- Seals the flat lid of a camera case at the end of a robot arm, IP54.
- Datum: the tool axis; x toward the camera.
- Case and lid share one outline: a block from x = −14 to 62, 84 wide, joined to a Ø78 round about the datum. Front corners are R5, rear corners R2, inner corners R3.2.
- A Ø63 tool flange passes through case and lid at the datum, with a gap round it that must also be closed.
- Camera window: Ø16, 1 thick, glued under the lid at x = 46, 0.2 clear of the camera's lens.
- Four M2.5 lid screws: at x = 57, y = ±37, and at 35.5 from the datum, 130° and 230° from x.
- The closed gap is 0.8 mm. The lid is 2 mm aluminium, and the case's wall under its long sides is 2.5 wide, and 7 at the round end. The lid is opened for service.
- 400 a year.

A flat joint at 400 a year needs no mould: the gasket is cut from self-adhesive silicone sponge in one stroke of a steel-rule die. Silicone recovers after the lid has been opened.

The sheet is 1.5 mm thick and is squeezed to 0.8, or by 47 %; thinner or solid silicone would not do (see the end). It follows the full outline of the lid, and stays whole over the case's hollow, so the die has only round holes to cut inside.

The large hole is Ø62.4 and is stretched over the Ø63 flange, which closes the gap there without a second seal, since the sheet is glued to the lid. The window gets a Ø17 hole, 0.5 mm clear all round. Screw holes are Ø2.9. At the two screws near the round end, 2.05 mm of rubber remains outside the hole, which is the narrowest place.

In solid silicone, 1 mm thick and laid in loose, the joint would miss IP54 in three places. Along each long side the screws stand 80 mm apart. A squeeze of 20 % takes about 0.5 MPa, or 1.25 N per mm of the 2.5 mm wall. Taken as a strip 10 wide, which is what the flange leaves beside it, the lid bows by 1.25 × 80⁴ / (384 × 70 000 × 6.7) = 0.28 mm even with clamped ends. At the round end the wall is 7 wide, the strip of lid over it 7.2, and the screws stand 62 mm apart along the arc; the same sum gives 3.5 × 62⁴ / (384 × 70 000 × 4.8) = 0.40 mm. Both are more than the 0.2 mm of squeeze, so the gasket is hardly pressed midway. And over the hollow nothing presses the sheet to the lid, so water in the flange's gap can creep 6 mm to the window's hole.

So the sheet is soft closed-cell silicone sponge, 1.5 mm thick and self-adhesive on the lid's side, which shuts the way to the window. Sponge of 1 mm can come 0.2 thinner, which would leave no squeeze. Pressed from 1.5 to 0.8, it takes about 0.15 MPa. At the round end that is 1.05 N per mm, which bows the lid by 1.05 × 62⁴ / (384 × 70 000 × 4.8) = 0.12 mm, out of 0.7 of squeeze; along the sides it is less. A lid that tilted freely at its screws would bow five times as far, 0.6 mm, and still press the sponge midway. The screws are set in thread lock and turned evenly, only until the lid lies 6.2 below the tool flange's face, where the gap is 0.8. Sponge does not stop them, and 0.2 further down the window would meet the camera's lens.

CAD program (build123d, mm):

```python
"""Lid gasket. It is stuck under the lid, lies on the case's rim, and is stretched over the tool flange."""

from dataclasses import dataclass
from types import SimpleNamespace
from build123d import *

PITCH = {2: 0.4, 2.5: 0.45, 3: 0.5, 4: 0.7, 5: 0.8, 6: 1.0}
CLEAR = {2: 2.4, 2.5: 2.9, 3: 3.4, 4: 4.5, 5: 5.5, 6: 6.6, 8: 9}
SMALL_SCREW = 2.5  # standoffs, boards, brakes and the camera lid
FLAT_LIP = 0.3
TOOL_COLLAR = 76
LID_GASKET = SimpleNamespace(free=1.5, fitted=0.8)  # soft closed-cell silicone sponge, self-adhesive on the lid's side
CASE = SimpleNamespace(front=62, width=84, step=-14, cable_way=12, height=23, pilot=2, pilot_bore=60.02, wall=2.5, floor=2, hub=17, bore=30, lid=2, corner=3.2, upright=5, edge=1, side=11.5)
TOOL_BOARD = SimpleNamespace(x=46, size=(26, 64), screws=50, z=6)
CAMERA = SimpleNamespace(body=(14, 14, 7), lens=12, height=13, window=16)
TOOL_FLANGE = SimpleNamespace(rim=63, face=30, circle=50, thread=6, recess=31.5, recess_depth=6, pin=6, screw_length=25, screw_seat=20)  # ISO 9409-1-50-4-M6


@dataclass
class Holes:
    """Like holes. Each spot lies in the mouth, with its z pointing into the metal."""

    name: str
    spots: list
    d: float
    depth: float
    tapped: bool = False
    reamed: bool = False
    through: bool = False
    counterbore: tuple = None  # diameter, depth
    countersink: float = None

    @property
    def drill(self):
        return round(self.d - PITCH[self.d], 2) if self.tapped else self.d

    @property
    def mouth(self):
        return self.counterbore[0] if self.counterbore else self.d

    @property
    def drilled(self):
        return self.depth + 2 * PITCH[self.d] if self.tapped and not self.through else self.depth


def bolt_circle(circle, count, z, turn=0, back=False):
    """Spots on a circle at z, which point along +z or back."""
    return [Rot(0, 0, turn + 360 * k / count) * Pos(circle / 2, 0, z) * Rot(180 * back, 0, 0) for k in range(count)]


def steps(z, *lengths):
    """A stepped outline from z: each (diameter, end) is one cylinder."""
    points = []
    for d, end in lengths:
        if points and points[-1][0] == d / 2:
            points[-1] = (d / 2, end)
        elif end != z:
            points += [(d / 2, z), (d / 2, end)]
        z = end
    return points


def revolved(outline):
    """A solid from (radius, z) corners."""
    with BuildPart() as solid:
        with BuildSketch(Plane.XZ):
            with BuildLine():
                Polyline(*outline, close=True)
            make_face()
        revolve(axis=Axis.Z)
    return solid.part


def drill(*groups):
    """Cuts holes in the part that is being built."""
    for h in groups:
        wall = steps(0, *([h.counterbore] if h.counterbore else []), (h.d, h.depth), (h.drill, h.drilled))
        if h.countersink:
            wall[:1] = [(h.countersink / 2 + 0.1, -0.1), (h.mouth / 2, (h.countersink - h.mouth) / 2)]
        bit = revolved([(0, wall[0][1]), *wall, (0, h.drilled)])
        add([spot * Rot(0, 0, 45) * bit for spot in h.spots], mode=Mode.SUBTRACT)


LID_INSET = 5


def lid_screw_spots(z):
    corners = [Pos(CASE.front - LID_INSET, side * (CASE.width / 2 - LID_INSET), z) * Rot(180, 0, 0) for side in (-1, 1)]
    return corners + [spot for turn in (130, 230) for spot in bolt_circle(TOOL_COLLAR - 5, 1, z, turn, True)]


def case_plan():
    with BuildSketch() as plan:
        with Locations((CASE.step, 0)):
            RectangleRounded(CASE.front - CASE.step, CASE.width, 2, align=(Align.MIN, Align.CENTER))
        RectangleRounded(2 * CASE.front, CASE.width, CASE.upright, mode=Mode.INTERSECT)
        Circle(TOOL_COLLAR / 2 + 1)
        fillet([v for v in plan.vertices() if abs(v.X - CASE.step) < 0.01 and abs(v.Y) < TOOL_COLLAR / 2], CASE.corner)
    return plan.sketch


with BuildPart() as gasket:
    extrude(case_plan(), amount=LID_GASKET.free)
    Hole(TOOL_FLANGE.rim / 2 - FLAT_LIP)
    with Locations((TOOL_BOARD.x, 0)):
        Hole(CAMERA.window / 2 + 0.5)
    drill(Holes("screws", lid_screw_spots(LID_GASKET.free), CLEAR[SMALL_SCREW], LID_GASKET.free))

result = gasket.part
```
